- Driven pulley of a robot's wrist-tilt belt: 34 teeth, HTD 5M, belt 9 mm wide.
- Datum: the shoulder of its shaft; distances run outward.
- Shaft: Ø14, 13.5 mm long, a 5 mm key 12 mm long that stands 2 mm proud, M5 thread in its end. The end screw has a 2.75 mm high head and a Ø20 × 1.2 washer.
- The belt runs from 6 to 15 mm. The motor's pulley guides its inner edge; nothing yet guides the outer one.
- A fixed cap ends at 4 mm, with a Ø30 hole round the shaft.
- The cover's inside lies at 20 mm.
- Belt pull 250 N at most, up to 4200 rpm, both ways, dry.
- It must come off for seal changes.
- 150 a year.

34 teeth give a tip diameter of 53 mm. At 250 N of pull the pulley carries 250 × 0.027 = 6.8 N·m, which presses the key's side with about 70 MPa over its 7 mm of straight length. 6061-T6 bears that and adds little inertia. The blank is turned, the grooves are milled, and anodising protects them from wear.

Only 20 mm are free, so the pulley is 18 mm long. Its Ø26 hub reaches through the cap's hole to the shoulder, and the toothed rim runs 1 mm clear of the cap. A 1.5 mm flange on the outside guides the belt's free edge.

The end screw draws the hub against the shoulder. Washer and head together are 3.95 mm high, so a recess 4 mm deep takes them and nothing stands out toward the cover. Two M5 threads right through, 37 mm apart and drilled 4.2 mm, take a puller's screws. Plain holes would need nuts behind the rim: even an M4 nut is 3.2 mm high, and the 1 mm between rim and cap leaves no room for it, so a puller would find no hold.

CAD program (CadQuery, mm):

```python
"""J5 pulley. z = 0 is the outer face of its flange; z runs inward, to the shaft's shoulder at z = 18."""

import math
import cadquery as cq

KEY = {14: (5, 2, 2.3), 19: (6, 2.5, 2.8)}  # DIN 6885 by shaft: width, height over the shaft, depth in the hub
BELT_PITCH = 5
PITCH_LINE = 0.57
J5_TEETH = 34
TOOTH_WIDTH = 11
GROOVE = 3.4
GROOVE_DEPTH = 2.2


def chamfered(points):
    """A turned section (radius, z, chamfer) with its chamfers drawn out."""
    out = []
    for k, (r, z, *size) in enumerate(points):
        if not size:
            out.append((r, z))
            continue
        for other in (points[k - 1], points[(k + 1) % len(points)]):
            step = cq.Vector(other[0] - r, other[1] - z, 0).normalized() * size[0]
            out.append((r + step.x, z + step.y))
    return out


def keyway(shaft, z0, z1):
    width, _, depth = KEY[shaft]
    return cq.Workplane("XY", origin=(0, 0, z0)).box(shaft / 2 + depth, width, z1 - z0, centered=(False, True, False))


def pulley_r(teeth):
    return round(teeth * BELT_PITCH / (2 * math.pi) - PITCH_LINE, 2)


def pulley_grooves(teeth, z0, z1):
    """Round-bottomed grooves, one of them on +x."""
    bottom = pulley_r(teeth) - GROOVE_DEPTH + GROOVE / 2
    return (
        cq.Workplane("XY", origin=(0, 0, z0))
        .polarArray(bottom + 3 / 2, 0, 360, teeth)
        .slot2D(3 + GROOVE, GROOVE)
        .extrude(z1 - z0)
    )


PULLEY_FLANGE = 1.5
PULLEY_LIP = 3
PULLEY_END = PULLEY_FLANGE + TOOTH_WIDTH + 0.5

KEYED_D, J5_HUB, END_WASHER, WASHER_SUNK = 14, (13, 18), (5.3, 20, 1.2), 4  # an end screw draws the keyed hub against the shaft's shoulder
J5_R = pulley_r(J5_TEETH)
J5_PULLEY = [
    (END_WASHER[1] / 2 + 0.5, 0, 0.4),
    (J5_R + PULLEY_LIP, 0),
    (J5_R + PULLEY_LIP, PULLEY_FLANGE),
    (J5_R, PULLEY_FLANGE),
    (J5_R, PULLEY_END, 0.3),
    (J5_HUB[0], PULLEY_END),
    (*J5_HUB, 0.4),
    (KEYED_D / 2, J5_HUB[1], 0.4),
    (KEYED_D / 2, WASHER_SUNK),
    (END_WASHER[1] / 2 + 0.5, WASHER_SUNK),
]

# puller threads, M5, right through: there is no room for nuts behind the rim
puller_threads = cq.Workplane("XY").pushPoints([(0, -18.5), (0, 18.5)]).circle(5 / 2).extrude(PULLEY_END)

pulley = (
    cq.Workplane("XZ")
    .polyline(chamfered(J5_PULLEY))
    .close()
    .revolve(360, (0, 0, 0), (0, 1, 0))
    .cut(puller_threads)
    .cut(pulley_grooves(J5_TEETH, PULLEY_FLANGE, PULLEY_END))
    .cut(keyway(KEYED_D, WASHER_SUNK, J5_HUB[1]))
)

result = pulley
```
